Each pole of our 12 kV switch is worked by two insulating levers on a square insulating shaft. I need the small piece that keeps the two in place along the shaft.

The shaft is 40 mm square. Take as datum the point on its top face midway between the levers; there is a 5.1 mm hole there, through a wall 8 mm thick. The levers are 5 mm thick, with their middle planes 23.5 mm either side. Each has an opening that fits the shaft and, above it, a notch 16.2 mm wide that rises 5.5 mm over the shaft's face.

Levers and locating piece can be put together while the openings are still empty, and then slid onto the shaft as a set. A metal coupling begins 36.5 mm from the datum.

The levers hold live pins, so no metal may be added here. Lengthwise forces are small. The surroundings are SF6 with arc by-products, -40 to 50 °C. Quantity: 2,400 a year.

The shaft itself can lock this joint, so one flat plate does the work. It is G10 glass laminate, which adds no metal near the live pins. It is routed, because a laser would char the edges and let current track along them, and then sealed with epoxy paint.

The plate is 70 x 24 x 3 mm. At 24 mm wide it passes through a lever's empty 40 mm opening. Lifted into the notch, it engages by slots 5.2 mm wide in both edges, 47 mm apart along the plate. Beside the slots its full width overlaps each side of the 16.2 mm notch by 3.9 mm, so the lever cannot move along. Once the shaft fills the opening, the plate cannot drop out again.

A single nylon snap rivet then holds the set on the shaft. The plate's 5.8 mm hole lets the rivet's barb through. The 70 mm length ends 1.5 mm short of the coupling.

The model, in CadQuery:

```python
"""Locator."""

import cadquery as cq

PLAY = 0.2
STRAP_W = 40
BARB_D = 5.8
ARM_T, ARM_GAP, LOCATOR_L, LOCATOR_W, LOCATOR_NECK, LOCATOR_T = 5, STRAP_W + 2, 70, 24, 16, 3

SLOT_H = ARM_T + PLAY

locator = (
    cq.Workplane("XY")
    .rect(LOCATOR_W, LOCATOR_L)
    .extrude(LOCATOR_T)
    .edges("|Z")
    .fillet(2)
    .faces(">Z")
    .workplane()
    .rarray(LOCATOR_W, ARM_GAP + ARM_T, 2, 2)
    .slot2D(LOCATOR_W - LOCATOR_NECK + SLOT_H, SLOT_H)
    .cutThruAll()
    .faces(">Z")
    .workplane()
    .hole(BARB_D)
)

result = locator
```
